Design the fixed body of a small air slide with 100 mm stroke; 1,000 a year. Measure x from the rear end, and the rest from the centre line and base.
- Machine: five M5 screws from below on the centre line, from x = 12, 36 mm apart.
- Two 12 mm pistons, 11.5 mm either side, 8.5 mm up. M5 air fittings, all on one side.
- Covers with 10.5 x 1.5 O-rings in 13 mm seats, held by 13 x 1 circlips. Outer faces at x = 2.2 (10 mm long) and 160.6 (6 mm land, then an 11.2 mm nose to x = 143.1, which air must pass).
- Guide block 50 x 23 mm, centred at x = 136, underside 17 mm up; two M4 screws 18 mm apart, 3 mm dowel between.
- Front stop on the port side: tongue 3.94 wide, 3.3 deep at x = 159.5, 1,000 N; M4 at x = 165, 4.6 and 12.8 up.
- Rear stop: M3, 13.2 up, at 0 and 19.8 toward the ports, 800 N.
- Two 4 mm round-slot switches.
- Rubber end bumper, 6.5 mm across and 4 mm thick, pressed into the front end on the centre line, 8.5 up; it stands 1.5 mm proud.
- A table passes 19.2 mm up.

Air: 0.7 MPa.

Two long bores and two switch slots run the whole length, so I extrude the section in 6061-T6; 1,000 a year pays for the die. Bores and seats are finished to H8, and hard anodising resists seal wear.

The section is 46 mm wide and at most 18.5 mm high, 0.7 mm under the table. The thinnest wall under pressure, 1.3 mm between a cover seat and a switch slot, sees 0.7 x 6.5 / 1.3 = 3.5 MPa. The 11 mm web between the bores takes the M5 threads.

Each port opens into the near bore, and a 3.1 mm passage drilled through it feeds the far one. The passage sits 0.5 mm off the port's axis, away from the M5 hole.

An O-ring would be cut at the seat's mouth and again at the circlip groove, so a 20° cone leads it in at both. The groove's loaded wall stays square.

A 4 mm keyway takes the front tongue: 1,000 N on about 50 mm² averages 20 MPa. Low shoulders 23.06 mm apart square the guide block.

CAD program (CadQuery, mm):

```python
"""Body."""

import math
import cadquery as cq

PITCH = {2: 0.4, 2.5: 0.45, 3: 0.5, 4: 0.7, 5: 0.8, 8: 1.0}  # ISO 261; M8 is the fine thread
POINT = 0.3  # a drill's point, in diameters
LEAD_IN = 0.3
PRESS = -0.02
DOWEL_DEPTH = 4
CLIP_T = 1.0
CLIP_W = 1.1
CLIP_GROOVE = 13.6
CLIP_AT = 1.2  # from the mouth of the bore
RAMP_ANGLE, RAMP_R, MOUTH_BREAK = 20, 0.5, 0.1  # ISO 3601-2 lead-ins for the covers' O-rings, which go in greased
GROOVE_D, GROOVE_SLIT = 4.2, 3.2  # 4 mm round slot for cylinder switches
BODY_L, BODY_W = 172, 46
BODY_TOP = [(BODY_W / 2, 15), (21.7, 16.3), (19.5, 16.3), (16.5, 18.5), (15, 18.5)]  # from the side over the bore's hump
SEAT_Z, SEAT_W, SEAT_H = 17, 23.06, 0.5
BORE, BORE_Y, BORE_Z = 12, 11.5, 8.5
MOUTH, SHOULDER = 13, 0.5  # the covers' seats, which end in a cone
PORT_RELIEF_D, PORT_RELIEF_L = 12.4, 31  # the piston seals pass the front port unhurt, and the air passes the rod covers
FRONT_CLIP_X = 160.5
FRONT_ENTRY_L = 9  # the rod covers' seals pass the bracket's screw holes unhurt
HOLE_PITCH, MOUNT_X, MOUNTS, MOUNT_DEPTH = 36, 12, 5, 10
PORT_X = (17, 151)
PASSAGE_D, PASSAGE_ASIDE = 3.1, 0.5  # joins the two bores; off the port's axis, away from the mounting hole
GROOVE_Z = (BORE_Z - 3.2, BORE_Z + 3.2)  # on the far side
END_BUMPER_D = 6
END_BUMPER_SUNK = 2.5
GUIDE_X = 136
GUIDE_SCREW_X = 9
COVER_PLAY = 0.08  # a rod cover floats on its O-ring, and the rod centres it
HEAD_CAP_L = 10
COVER_LAND = 6
REAR_MOUTH_L = CLIP_AT + CLIP_T + HEAD_CAP_L - SHOULDER + COVER_PLAY
FRONT_CLIP_AT = BODY_L - FRONT_CLIP_X - CLIP_W
FRONT_MOUTH_L = FRONT_CLIP_AT + CLIP_T + COVER_LAND - SHOULDER + COVER_PLAY
RAMP_L = (CLIP_GROOVE - MOUTH) / 2 / math.tan(math.radians(RAMP_ANGLE))
BRACKET_T = 9
FRONT_X = 160.5
FRONT_SCREW_Z = (4.6, 12.8)
REAR_SCREWS = [(y, 13.2) for y in (-19.8, 0)]
KEYWAY_X = 159.5
KEYWAY_W = 4
KEYWAY_DEPTH = 3.5
FRONT_SCREW_X = FRONT_X + BRACKET_T / 2
X, Y, Z = cq.Vector(1, 0, 0), cq.Vector(0, 1, 0), cq.Vector(0, 0, 1)
SIDES = (-1, 1)


def turned(points):
    """A solid of revolution about Z, from (radius, height) points."""
    return cq.Workplane("XZ").polyline(points).close().revolve(360, (0, 0), (0, 1))


def placed(tool, along, at):
    """A tool made along +z from the origin, set at a point along a direction."""
    return tool.val().moved(cq.Plane(at, normal=along).location)


def hole(kind, d, depth, wall=0):
    """The room of a hole. kind: drill, ream, tap or flat (a counterbore); depth: of the full size; wall: what a through hole passes."""
    # diameter and depth of the drill that goes first
    pilot_d, pilot_depth = d, wall or depth
    if kind == "tap":
        pilot_d, pilot_depth = d - PITCH[d], wall or depth + 1.6 * PITCH[d]
    elif kind == "ream":
        pilot_d, pilot_depth = round(d, 1) - (0.1 if d < 3 else 0.2), wall or depth + 0.6

    points = [(0, 0)]
    if kind == "ream":  # every reamed hole has a lead-in
        points += [(d / 2 + LEAD_IN, 0), (d / 2, LEAD_IN)]
    else:
        points += [(d / 2, 0)]
    points += [(d / 2, depth)]
    if pilot_depth > depth:
        points += [(pilot_d / 2, depth), (pilot_d / 2, pilot_depth)]
    point = 0 if kind == "flat" or wall else POINT * pilot_d
    return turned([*points, (0, pilot_depth + point)])


PORTS = [(x, -BODY_W / 2, BORE_Z) for x in PORT_X]
PASSAGES = [(x - s * PASSAGE_ASIDE, y, z) for (x, y, z), s in zip(PORTS, SIDES)]
PASSAGE_L = BODY_W / 2 + BORE_Y - BORE / 2 + LEAD_IN
GUIDE_SCREWS = [(GUIDE_X + s * GUIDE_SCREW_X, 0) for s in SIDES]
BODY_HOLES = [
    (hole("tap", 5, MOUNT_DEPTH, wall=SEAT_Z), Z, [(MOUNT_X + k * HOLE_PITCH, 0, 0) for k in range(MOUNTS)]),
    (hole("tap", 4, 8), -Z, [(*p, SEAT_Z) for p in GUIDE_SCREWS]),
    (hole("ream", 3 + PRESS, DOWEL_DEPTH), -Z, [(GUIDE_X, 0, SEAT_Z)]),
    (hole("tap", 5, 6, wall=6), Y, PORTS),  # M5 x 0.8 air ports
    (hole("drill", PASSAGE_D, PASSAGE_L, wall=PASSAGE_L), Y, PASSAGES),
    (hole("tap", 4, 10, wall=10), Y, [(FRONT_SCREW_X, -BODY_W / 2, z) for z in FRONT_SCREW_Z]),
    (hole("tap", 3, 7), X, [(0, *p) for p in REAR_SCREWS]),
    (hole("drill", PORT_RELIEF_D, PORT_RELIEF_L), -X, [(BODY_L, s * BORE_Y, BORE_Z) for s in SIDES]),
    (hole("flat", END_BUMPER_D, END_BUMPER_SUNK), -X, [(BODY_L, 0, BORE_Z)]),
]


def both_sides(half):
    """A symmetric outline from its right half."""
    return [*half, *[(-a, b) for a, b in reversed(half)]]


def switch_grooves():
    """Round slots that open toward +y."""
    rounds = (
        cq.Workplane("YZ")
        .pushPoints([(BODY_W / 2 - GROOVE_D / 2, z) for z in GROOVE_Z])
        .circle(GROOVE_D / 2)
        .extrude(BODY_L)
    )
    slits = (
        cq.Workplane("YZ")
        .pushPoints([(BODY_W / 2, z) for z in GROOVE_Z])
        .rect(GROOVE_D, GROOVE_SLIT)
        .extrude(BODY_L)
    )
    return rounds.union(slits)


def cover_seat(length, groove_at, entry=0):
    """The O-ring is led in twice: at the mouth, and again out of the circlip's groove, in which it springs back."""
    r, groove_r, groove_end = MOUTH / 2, CLIP_GROOVE / 2, groove_at + CLIP_W
    ramp_ends = (entry + RAMP_L, groove_end + RAMP_L)
    points = [(0, 0), (groove_r, 0)]
    if entry:
        points += [(groove_r, entry)]
    points += [
        (r, ramp_ends[0]),
        (r, groove_at),
        (groove_r, groove_at),
        (groove_r, groove_end),
        (r, ramp_ends[1]),
        (r, length),
        (BORE / 2, length + SHOULDER),
        (0, length + SHOULDER),
    ]
    seat = (
        turned(points)
        .edges("%CIRCLE")
        .filter(lambda e: any(abs(e.Center().z - z) < 1e-3 for z in ramp_ends))
        .fillet(RAMP_R)
    )
    mouth_break = turned([
        (0, 0),
        (groove_r + MOUTH_BREAK, 0),
        (groove_r - MOUTH_BREAK, 2 * MOUTH_BREAK),
        (0, 2 * MOUTH_BREAK),
    ])
    return seat.union(mouth_break)


# the body's extruded section
body = (
    cq.Workplane("YZ")
    .polyline(both_sides([(BODY_W / 2, 0), *BODY_TOP, (SEAT_W / 2, SEAT_Z + SEAT_H), (SEAT_W / 2, SEAT_Z)]))
    .close()
    .pushPoints([(s * BORE_Y, BORE_Z) for s in SIDES])
    .circle(BORE / 2)
    .extrude(BODY_L)
    .cut(switch_grooves())
)

rear_seat = cover_seat(REAR_MOUTH_L, CLIP_AT)
front_seat = cover_seat(FRONT_MOUTH_L, FRONT_CLIP_AT, FRONT_ENTRY_L)
for s in SIDES:
    body = body.cut(placed(rear_seat, X, (0, s * BORE_Y, BORE_Z)))
    body = body.cut(placed(front_seat, -X, (BODY_L, s * BORE_Y, BORE_Z)))

keyway = (
    cq.Workplane("XY")
    .box(KEYWAY_W, KEYWAY_DEPTH, SEAT_Z, centered=(True, False, False))
    .translate((KEYWAY_X, -BODY_W / 2, 0))
)
body = body.cut(keyway)

for tool, into, places in BODY_HOLES:
    for at in places:
        body = body.cut(placed(tool, into, at))

result = body
```
